- Seals the joint between a cable connector's foot and the top of a motor housing, to IP65.
- Datum: centre of the lead hole in the housing's flat top.
- Lead hole: 16 mm in the housing, 16 mm in the foot. Wires with their plugs are drawn through it.
- Foot: 25.7 mm square with 3 mm corner radii.
- Four M2.5 screws at x ±9.9, y ±9.9 pull the foot down.
- A second foot stands 31 mm away, centre to centre.
- The housing reaches about 107 °C.
- 3,000 a year, two to a motor.

At 107 °C nitrile rubber would harden, so the sheet is FKM.

The outline equals the foot's, 25.7 mm square with 3 mm corners, so nothing shows or catches. The centre hole is 17 mm, 1 mm more than the passage, and keeps the rubber's edge away from plugs drawn through. That leaves a band of at least 4 mm all round the opening, inside the screws as well as along the sides. Water that creeps down a screw therefore still has rubber to pass.

The screw holes are 2.7 mm. The screws also locate the gasket.

It is 0.5 mm thick and is squeezed to about 0.4 mm. A thin sheet keeps the foot steady on its four small screws.

A flat shape with round holes needs only a steel-rule die.

The part in CadQuery (millimetres):

```python
"""Gasket."""

import cadquery as cq

FOOT = 25.7
FOOT_R = 3
FOOT_PITCH = 19.8
FOOT_HOLE = 2.7
GASKET_T = 0.5
GASKET_BORE = 17

result = (
    cq.Workplane("XY")
    .rect(FOOT, FOOT)
    .extrude(GASKET_T)
    .edges("|Z")
    .fillet(FOOT_R)
    .faces(">Z")
    .workplane(origin=(0, 0, GASKET_T))
    .hole(GASKET_BORE)
    .faces(">Z")
    .workplane(origin=(0, 0, GASKET_T))
    .rarray(FOOT_PITCH, FOOT_PITCH, 2, 2)
    .hole(FOOT_HOLE)
)
```
